Under the top of a lifting table hangs a shelf for four small boxes. Datum: x forward from the top's widest place, z up from its rim.

- Carrier plate: underside at z = -34.7, with M4 screws at x = 285, y = ±44.
- Side band: inner faces at y = ±152 at x = 0, curving in to a radius of 607. Its two cheeks hang down aft and end at (-72, -97).
- Back wall: outer face at x = -19, standing on this part. The nuts under its top flange reach down to z = -39.7, over the aft boxes' edges.
- Boxes, 84 wide and 68 high, pull out sideways at x = 37 and 132. The aft pair must be reachable by a finger from below, between y = 55 and 125.
- A 1.5 mm lead passes at x = 15, y = 0.
- At the lowest setting the column's nearest edge is at (315, -66), falling away forward. Leave 25 for fingers.
- Load: 50 N at x = 132. The part is seen from outside. 300 a year.

Floor, front wall and mounting flange can be one strip, so I bend them from one laser-cut blank. 5052-H32 bends without cracking and welds to the band and back wall; the welded top is then coated.

The floor's underside lies at z = -112. With a 3.04 mm sheet the boxes have 6 mm of air under the carrier, and the aft pair 1.2 mm under the back wall's nuts. Aft, a ledge rises at 17 degrees to meet the cheeks' ends. In front, a wall slants up at 65 degrees from x = 265 and ends in a 24 mm flange under the carrier, with 5.4 mm holes for M4 clinch nuts. These holes end 2.3 mm from the start of the flange's bend, less than the sheet's thickness: cut to size in the blank, they would be pulled oval and the nuts could turn in them. So the blank gets 3 mm pilot holes, which end 3.5 mm from the bend, and they are drilled out to 5.4 mm after bending. The slant keeps about 26 mm from the column. The wall narrows upward to 124 mm.

Between back wall and front bend the floor spans 284 mm. With 50 N at x = 132 it bends by about 0.5 mm at 8 MPa.

Two slots, 24 x 70 mm, admit a finger to the aft boxes, and a 4 mm hole passes the lead.

CAD program (CadQuery, mm):

```python
"""Under shelf."""

import math
import cadquery as cq


def sin(degrees):
    return math.sin(math.radians(degrees))


def cos(degrees):
    return math.cos(math.radians(degrees))


def tan(degrees):
    return math.tan(math.radians(degrees))


def both_sides(*spots):
    return [(x, side * y) for x, y in spots for side in (1, -1)]


TOP = dict(half=155, flank=610)
SHEET = 3.04
BEND_R = 4
SHELF_Z = -112
LEDGE_END = (-72, -97)
LEDGE_X = -23
SHELF_FORE, SHELF_RISE, SHELF_NECK, FLANGE = 265, 65, 62, 24  # the slanted wall stays a finger's gap from the column
RIM_H = 22
CARRIER_T = 12.7
CARRIER_Z = -RIM_H - CARRIER_T
FLANGE_SCREWS, CLINCH_HOLE = both_sides((SHELF_FORE + 20, 44)), 5.4
LEAD_DROP_X = 15
TOUCH_LEAD = 4
BOX_X = (37, 132)
FINGER_SLOT = (24, 55, 125)


def flank_y(x, inset):
    """Half the width of the top at x, forward of its widest place."""
    return TOP["half"] - TOP["flank"] + math.sqrt((TOP["flank"] - inset) ** 2 - x**2)


def folded(line, thickness, radius, half_width):
    """A bent sheet whose outer face, on the right-hand side, follows line in XZ."""
    points = [cq.Vector(x, 0, z) for x, z in line]
    runs = [(b - a).normalized() for a, b in zip(points, points[1:])]
    lefts = [cq.Vector(-d.z, 0, d.x) for d in runs]
    mitres = [(a + b) * (1 / (1 + a.dot(b))) for a, b in zip([lefts[0], *lefts], [*lefts, lefts[-1]])]
    inner = [p + m * thickness for p, m in zip(points, mitres)]
    sheet = (
        cq.Workplane("XZ")
        .polyline([(p.x, p.z) for p in points + inner[::-1]])
        .close()
        .extrude(half_width, both=True)
    )
    for corners, r in ((inner[1:-1], radius), (points[1:-1], radius + thickness)):
        sheet = (
            sheet.edges("|Y")
            .filter(lambda e: any((e.Center() - c).Length < 0.01 for c in corners))
            .fillet(r)
        )
    return sheet


SHELF_CREST = SHELF_FORE + (CARRIER_Z - SHELF_Z) / tan(SHELF_RISE)
SHELF_LINE = [
    (LEDGE_END[0] + 1, LEDGE_END[1] - 0.3),
    (LEDGE_X, SHELF_Z),
    (SHELF_FORE, SHELF_Z),
    (SHELF_CREST, CARRIER_Z),
    (SHELF_CREST - FLANGE, CARRIER_Z),
]
SHELF_SETBACK = (BEND_R + SHEET) * tan(SHELF_RISE / 2)
SHELF_BEND_X = SHELF_FORE - SHELF_SETBACK
SHELF_INSET = SHEET + 0.1
SHELF_FOOT = flank_y(SHELF_BEND_X, SHELF_INSET)
SHELF_TAPER = 56  # up the slanted wall, its edges run in from SHELF_FOOT to SHELF_NECK

# The plan: square aft, two arcs from x = 0, and straight sides from the front bend on
half = TOP["half"] - SHELF_INSET
mid_x = SHELF_BEND_X / 2
mid_y = flank_y(mid_x, SHELF_INSET)
plan = (
    cq.Workplane("XY")
    .moveTo(-90, -half)
    .lineTo(0, -half)
    .threePointArc((mid_x, -mid_y), (SHELF_BEND_X, -SHELF_FOOT))
    .lineTo(400, -SHELF_FOOT)
    .lineTo(400, SHELF_FOOT)
    .lineTo(SHELF_BEND_X, SHELF_FOOT)
    .threePointArc((mid_x, mid_y), (0, half))
    .lineTo(-90, half)
    .close()
    .extrude(2 * SHELF_Z)
)

wide, inner, outer = FINGER_SLOT
finger_slots = (
    cq.Workplane("XY")
    .pushPoints(both_sides((BOX_X[0], (inner + outer) / 2)))
    .slot2D(outer - inner, wide, 90)
    .extrude(2 * SHELF_Z)
)
lead_drop = cq.Workplane("XY").center(LEAD_DROP_X, 0).circle(TOUCH_LEAD / 2).extrude(2 * SHELF_Z)

slope = cq.Plane(
    origin=(SHELF_FORE, 0, SHELF_Z),
    xDir=(cos(SHELF_RISE), 0, sin(SHELF_RISE)),
    normal=(-sin(SHELF_RISE), 0, cos(SHELF_RISE)),
)
taper = (
    cq.Workplane(slope)
    .workplane(offset=-1)
    .polyline([
        (SHELF_SETBACK, SHELF_FOOT),
        (SHELF_SETBACK + SHELF_TAPER, SHELF_NECK),
        (120, SHELF_NECK),
        (120, 120),
        (SHELF_SETBACK, 120),
    ])
    .close()
    .extrude(2 * FLANGE)
)

# 3 mm pilots in the blank, drilled out after bending
clinch_holes = (
    cq.Workplane("XY", origin=(0, 0, CARRIER_Z))
    .pushPoints(FLANGE_SCREWS)
    .circle(CLINCH_HOLE / 2)
    .extrude(-(SHEET + 1))
)

shelf = (
    folded(SHELF_LINE, SHEET, BEND_R, TOP["half"])
    .intersect(plan)
    .cut(finger_slots)
    .cut(lead_drop)
    .cut(taper)
    .cut(taper.mirror("XZ"))
    .cut(clinch_holes)
)

result = shelf
```
